A flat servo lead leaves a metal case through its end wall, and we need the piece that protects it there. 15,000 a year.

Datum: the wall's outer face, on the lead's centre line. The wall is 0.8 thick. The opening is 4.8 wide and 2.0 high; it is a notch in the lower case part, which the upper part closes at assembly. Inside, a space 7.2 wide, 4 high and 2.2 deep is free. Outside there is 8 mm.

The lead has three cores of 1.2 diameter side by side at 1.2 pitch. It is threaded through before its ends are soldered inside. Owners bend it sharply and tug at it, and it shakes in flight. Grease may reach it. The edges of the opening are sharp metal, and light splashes should stay out here.

Sharp edges and bending ask for a soft, oil-resistant piece, so it is moulded in NBR. Flanges on both sides of the wall hold it in place: 6.2 × 3.8 × 1.1 outside and 5.2 × 3.6 × 0.8 inside, which fits the free space.

The neck between them is 0.12 a side larger than the opening. When the two case parts close, they squeeze it by about a tenth of its height on to the lead, which grips the cores and closes the gap. How hard a tug it holds is to be tested.

The hole has three round lobes that follow the cores, because a plain slot would leave gaps in the grooves between them. Outside, a nose 1.8 long tapers from 5.4 × 3 to 4.6 × 2.2. It gets softer towards its tip and so spreads the bend. The hole runs straight through and is formed by a side core.

CAD program (CadQuery, mm):

```python
"""Grommet. The case's end face lies at x = 0, and the lead runs along x."""

import cadquery as cq

END_WALL = 0.8
FLANGE, FLANGE_T, NOSE_ROOT, NOSE_TIP, NOSE_L = (6.2, 3.8), 1.1, (5.4, 3), (4.6, 2.2), 1.8
NOTCH, INNER_FLANGE, INNER_FLANGE_T = (4.8, 2), (5.2, 3.6), 0.8
NECK_SQUEEZE = 0.12  # a side: the two case parts close the neck on the lead
GROMMET_R, CORE_D, LEAD_WEB = 0.3, 1.2, 0.4


def rounded_rect(size):
    return cq.Sketch().rect(*size).vertices().fillet(GROMMET_R).reset()


def lead_way_sketch():
    """Three lobes, which follow the flat lead into the grooves between its cores."""
    return (
        cq.Sketch()
        .rarray(CORE_D, 1, 3, 1)
        .circle(CORE_D / 2)
        .reset()
        .rect(2 * CORE_D, LEAD_WEB)
        .clean()
    )


flange = cq.Workplane("YZ").placeSketch(rounded_rect(FLANGE)).extrude(FLANGE_T)
nose = (
    cq.Workplane("YZ", origin=(FLANGE_T, 0, 0))
    .placeSketch(
        rounded_rect(NOSE_ROOT),
        rounded_rect(NOSE_TIP).moved(cq.Location(cq.Vector(0, 0, NOSE_L))),
    )
    .loft()
)
neck = (
    cq.Workplane("YZ")
    .rect(*[size + 2 * NECK_SQUEEZE for size in NOTCH])
    .extrude(-END_WALL)
)
inner_flange = (
    cq.Workplane("YZ", origin=(-END_WALL, 0, 0))
    .placeSketch(rounded_rect(INNER_FLANGE))
    .extrude(-INNER_FLANGE_T)
)
lead_way = (
    cq.Workplane("YZ")
    .placeSketch(lead_way_sketch())
    .extrude(FLANGE_T + NOSE_L, both=True)
)

result = flange.union(nose).union(neck).union(inner_flange).cut(lead_way)
```
